A robotic mower is carried by the raised rear bend of a hollow loop, moulded in PA6-GF30 and open underneath. We need the piece that closes it where the fingers pull.

Positions are x from the centre line, y behind the drive axle, and height above the cover's outer skin. This skin is domed: on the centre line it lies 238 mm above the ground at y = 76 and 226 mm at y = 164, and 60 mm to either side it is 8 to 9 mm lower. The loop's outer foot runs through (62, 66, 5), (58, 100, 12), (52, 125, 18), (40, 146, 23) and (0, 164, 26). Its inner foot runs through (46, 64, 4), (42, 96, 10), (36, 116, 14), (27, 131, 17) and (0, 143, 18). Each foot is about 3 mm wide.

Two round bosses of the loop, about 8 mm across, pass down through the piece at (±49, 104) and on through the cover to the frame, where they are screwed; they should not be seen. The hand pulls upward with 95 N. The piece must never come loose. Sun and rain; 20,000 a year.

Fingers pull this piece up against the loop, so the joint is pressed together in use. I make it of the loop's own PA6-GF30, so the two can be welded along both feet, and injection mould it.

The upper face follows the feet exactly. Mouldings of glass-filled nylon warp by a few tenths of a millimetre, and two plain faces would fuse only where they touch. So the upper face has a bead 1.5 mm wide and 0.8 mm high along the middle of each foot, which is melted down as the two are pressed together. Part of the melt is pressed into the loop's hollow, where it may stay; what comes out beside the fingers sets hard and is trimmed off.

Midway between the feet the piece is 3.6 mm thick, measured upright; the rear bend slopes by about 20°, which leaves 3.4 mm square to the wall. At the rear bend the open width between the feet is about 15 mm. With 95 N spread over an 80 mm hand, bending gives about 95 × 15 / 8 / 154 mm³ = 1.2 MPa. Beside the inner foot the rear bend thins to about 2.5 mm, or 2.4 mm square to the wall; even there the same moment would give only 95 × 15 / 8 / 77 mm³ = 2.3 MPa, so the wall is stiff as well as strong.

The fingers carry the whole mower on its lower edges. Sharp ones would press into them, so both have a radius of 1.5 mm from end to end.

It starts about 76 mm behind the axle, where the loop has risen about 6 mm from the cover and leaves room for the piece; further forward no finger fits under it.

Two sleeves grow down round the bosses and end 0.7 mm above the cover, so the shell's skin is not scratched. Their bores leave about half a millimetre round each boss.

CAD program (build123d, mm):

```python
"""Handle liner. x and y are as in the brief; z is measured from the ground, and deck() gives the height of the cover's skin."""

import math
from functools import cache
from build123d import *

CUT = Mode.SUBTRACT
SIDES = (-1, 1)
BOSS = 8.6
DECK_FROM, DECK_STEP, DECK_HALF = -280, 40, 137
DECK = [(50, 40, 0), (118, 40, 0), (170, 40, 0), (201, 40, 5), (219, 40, 14), (230, 41, 23), (237, 42, 28), (241, 44, 33), (241, 46, 31),
        (238, 47, 4), (233, 46, 0), (227, 42, 0), (220, 37, 0), (213, 31, 0), (205, 26, 0), (195, 24, 0), (180, 24, 0), (160, 24, 0)]
LOOP = [
    (0, -150, 0, 0, -129, 0, 0, -125, 0), (21, -147, 0, 17, -127, 0, 15, -123, 0), (41, -136, 0, 33, -119, 0, 29, -116, 0),
    (56, -119, 0, 45, -107, 0, 40, -104, 0), (63, -96, 0, 52, -88, 0, 46, -86, 0), (66, -62, 0, 56, -58, 0, 49, -57, 0),
    (67, -20, 0, 57, -19, 0, 50, -19, 0), (66, 25, 1, 56, 25, 1, 49, 24, 1), (62.5, 66, 4.5, 53, 65, 3.5, 46, 64, 3.5),
    (58.5, 100, 11.5, 49, 98, 10.5, 42, 96, 9.5), (52, 125, 18, 43.5, 121, 16, 36.5, 116, 14), (40, 146, 22.5, 33.5, 138, 21, 27.5, 131, 17),
    (21.5, 160, 25, 17.5, 149, 24, 13.5, 140, 18), (0, 164, 26, 0, 153, 24, 0, 143, 18),
]
LOOP_SEAT, LOOP_RIDGE, LOOP_EDGE, LOOP_WALL, LINER_T, LINER_FROM = 0.5, 8, 3.4, 2.7, 3.6, 76
HANDLE_SCREWS = [(s * 49, 104) for s in SIDES]
SLEEVE_RISE = 10
LINER_CLIMB = 12
BEAD_W, BEAD_H = 1.5, 0.8  # drawn before the weld to the loop melts it down
GRIP_R = 1.5  # the lower edges, on which the fingers pull


def slope(degrees):
    return math.tan(math.radians(degrees))


def peg(x, y, d, tip, root, draft=1):
    """A round boss or core pin along z; d is its size at the tip."""
    plane, r = Plane((x, y, tip), x_dir=(1, 0, 0), z_dir=(0, 0, root - tip)), d / 2
    return Solid.make_cone(r, r + abs(root - tip) * slope(draft), abs(root - tip), plane) if draft else Solid.make_cylinder(r, abs(root - tip), plane)


def deck(x, y):
    """Height of the cover's outer surface."""
    row, t = divmod((y - DECK_FROM) / DECK_STEP, 1)
    weights = ((1 - t) ** 3, 3 * t ** 3 - 6 * t * t + 4, -3 * t ** 3 + 3 * t * t + 3 * t + 1, t ** 3)
    spine, fall, fender = (sum(w * r[k] for w, r in zip(weights, DECK[int(row) - 1:])) / 6 for k in range(3))
    return spine - fall * (x / DECK_HALF) ** 2 + fender * (x / DECK_HALF) ** 4


def deck_normal(x, y):
    return Vector(deck(x - 0.5, y) - deck(x + 0.5, y), deck(x, y - 0.5) - deck(x, y + 0.5), 1).normalized()


def on_deck(x, y, above=0):
    """The point over x, y that lies so far above the deck, measured square to it."""
    return Vector(x, y, deck(x, y) + above / deck_normal(x, y).Z)


def ring(rows, *columns):
    """Columns x, y and z of a half table, mirrored into a closed ring of points from the tail round."""
    half = [Vector(*(r[c] for c in columns)) for r in rows]
    return [Vector(-p.X, p.Y, p.Z) for p in half[:0:-1]] + half[:-1]


def grown(points, by, rise=0):
    """A ring moved outward in plan, by one distance or by one for each point."""
    ways = [(points[(i + 1) % len(points)] - points[i - 1]).cross(Vector(0, 0, 1)).normalized() for i in range(len(points))]
    return [p + w * (by[i] if isinstance(by, list) else by) + Vector(0, 0, rise) for i, (p, w) in enumerate(zip(points, ways))]


def draped(points, above=0):
    """A ring laid on the deck; each point's z adds to its height."""
    return [on_deck(p.X, p.Y, above) + Vector(0, 0, p.Z) for p in points]


def hoop(points):
    tangent = (points[1] - points[-1]) * (2 / 3) - (points[2] - points[-2]) / 12
    return Wire([Edge.make_spline([*points, points[0]], tangents=[tangent, tangent], parameters=list(range(len(points) + 1)), scale=False)])


def chained(rings):
    return [[a, b] for a, b in zip(rings, rings[1:])]


def skinned(*strips, capped=False):
    """A solid closed by strips, each lofted smoothly through its rings; strips meet at a crease. A capped solid ends in two flat rings."""
    faces = [f for strip in strips for f in Shell.make_loft([hoop(r) for r in strip], ruled=len(strip) == 2).faces()]
    if capped:
        faces += [Face(hoop(strips[0][0])), Face(hoop(strips[-1][-1]))]
    return Solid(Shell(faces))


def loop_rings():
    """The loop's inner edge, ridge and outer edge in plan, with their rise."""
    return ring(LOOP, 6, 7, 8), ring(LOOP, 3, 4, 5), ring(LOOP, 0, 1, 2)


def loop_channel(wall):
    """The hollow under the loop, from its inner to its outer foot."""
    inner, ridge, outer = loop_rings()
    return [draped(grown(inner, wall + 0.2), LOOP_SEAT), draped(grown(inner, wall + 0.5), LOOP_EDGE - wall * 0.7),
            draped(ridge, LOOP_RIDGE - wall * 1.1), draped(grown(outer, -wall - 0.4), LOOP_SEAT)]


def liner_rings(depth):
    """The liner's upper face under the loop's two feet, or the same so far below it."""
    (inner, _, outer), channel = loop_rings(), loop_channel(LOOP_WALL)
    return [grown(r, way * depth / 60, -depth) for r, way in ((draped(inner, LOOP_SEAT), 1), (channel[0], 1), (channel[-1], -1), (draped(outer, LOOP_SEAT), -1))]


def weld_bead(edge, other):
    """The rings of the weld's bead, along the middle of a foot between its two edges; it narrows upward, for the mould."""
    profile = [(-BEAD_W / 2, 0), (0.1 - BEAD_W / 2, BEAD_H), (BEAD_W / 2 - 0.1, BEAD_H), (BEAD_W / 2, 0)]
    return [[(p + q) * 0.5 + (q - p).normalized() * across + Vector(0, 0, rise) for p, q in zip(edge, other)] for across, rise in profile]


def round_edge(before, crease, after):
    """The rings of a round edge that takes the place of a crease between two others."""
    arcs = []
    for a, p, b in zip(before, crease, after):
        u, v = (a - p).normalized(), (b - p).normalized()
        centre = p + (u + v) * (GRIP_R / u.cross(v).length)
        m, n = (p + w * (centre - p).dot(w) - centre for w in (u, v))
        arcs.append([centre + (m + (n - m) * (t / 4)).normalized() * GRIP_R for t in range(5)])
    return [list(points) for points in zip(*arcs)]


def liner_sleeve(x, y):
    """From the cover up into the liner, which climbs away from it."""
    top = Plane(on_deck(x, y, SLEEVE_RISE), z_dir=deck_normal(x, y) - Vector(0, slope(LINER_CLIMB), 0))
    return peg(x, y, BOSS + 3.6, 215, 260).split(Plane(on_deck(x, y, 0.7), z_dir=deck_normal(x, y)), Keep.TOP).split(top, Keep.BOTTOM)


@cache
def make_liner():
    """Closes the loop's hollow where the hand carries it, and sleeves the handle's two bosses."""
    top, bottom = liner_rings(0), liner_rings(LINER_T)
    face = [top[0], *weld_bead(top[0], top[1]), top[1], top[2], *weld_bead(top[2], top[3]), top[3]]
    outer, inner = round_edge(top[3], bottom[3], bottom[0]), round_edge(bottom[3], bottom[0], top[0])
    with BuildPart() as p:
        add(skinned(*chained([*face, outer[0]]), outer, [outer[-1], inner[0]], inner, [inner[-1], top[0]]))
        split(bisect_by=Plane((0, LINER_FROM, 230), z_dir=(0, 1, 0.05)), keep=Keep.TOP)
        add([liner_sleeve(x, y) for x, y in HANDLE_SCREWS])
        add([peg(x, y, BOSS + 0.2, 250, 215) for x, y in HANDLE_SCREWS], mode=CUT)
    return p.part


result = make_liner()
```
